Inside a robot's elbow, four motors' leads end in plugs that a fitter parts when he changes a motor. Something must hold these plugs in order.

There are eight panel-mount connectors: four power types for a window 14 by 10 mm and four encoder types for one 14 by 14 mm, with bodies 0.2 mm smaller each way. They latch into sheet between 0.8 and 2 mm thick, and their stops are 17 mm wide along the 14 mm side. Each motor's pair should sit side by side.

The holder rests on two cast lugs with M4 threads, 52 mm above and below its centre. Around that centre the housing leaves 70 mm of width and 124 mm of height. Pushing a plug home takes about 50 N by hand. The space is closed and dry, but the arm shakes. Yearly need: 400.

A flat sheet is enough, because the connectors bring their own latches. I take 1.5 mm S235, well inside their range, and zinc-plate it.

Each motor gets a row, with power on the left and encoder on the right. The columns are 22 mm apart, so the 17 mm stops have 5 mm between them. The rows are 20 mm apart, which leaves 6 mm of metal between the taller windows. The outermost windows end at 37 mm, well clear of the screws at 52 mm.

That gives a panel 48 by 116 mm with 5 mm corners and two 4.5 mm holes. The laser cuts everything in one pass, and nothing needs bending or tapping. A thumb's 50 N lands at most 30 mm from the middle, between two screws, where the sheet gives a little but holds.

The part in OpenSCAD (millimetres):

```openscad
// Plug panel.

$fn = 96;

eps = 0.01;

clear_4 = 4.5;
power_plug = [14, 10];
encoder_plug = [14, 14];
plug_sheet = 1.5;
plug_panel_screws = [[0, 52], [0, -52]];
plug_rows = [-30, -10, 10, 30];
power_x = -11;
encoder_x = 11;

panel_size = [48, 2 * plug_panel_screws[0][1] + 12];
corner_r = 5;

module plug_panel_blank() {
    difference() {
        offset(r = corner_r)
            square([panel_size[0] - 2 * corner_r, panel_size[1] - 2 * corner_r], center = true);
        for (v = plug_rows) {
            translate([power_x, v])
                square(power_plug, center = true);
            translate([encoder_x, v])
                square(encoder_plug, center = true);
        }
        for (spot = plug_panel_screws)
            translate(spot)
                circle(d = clear_4);
    }
}

linear_extrude(height = plug_sheet)
    plug_panel_blank();
```
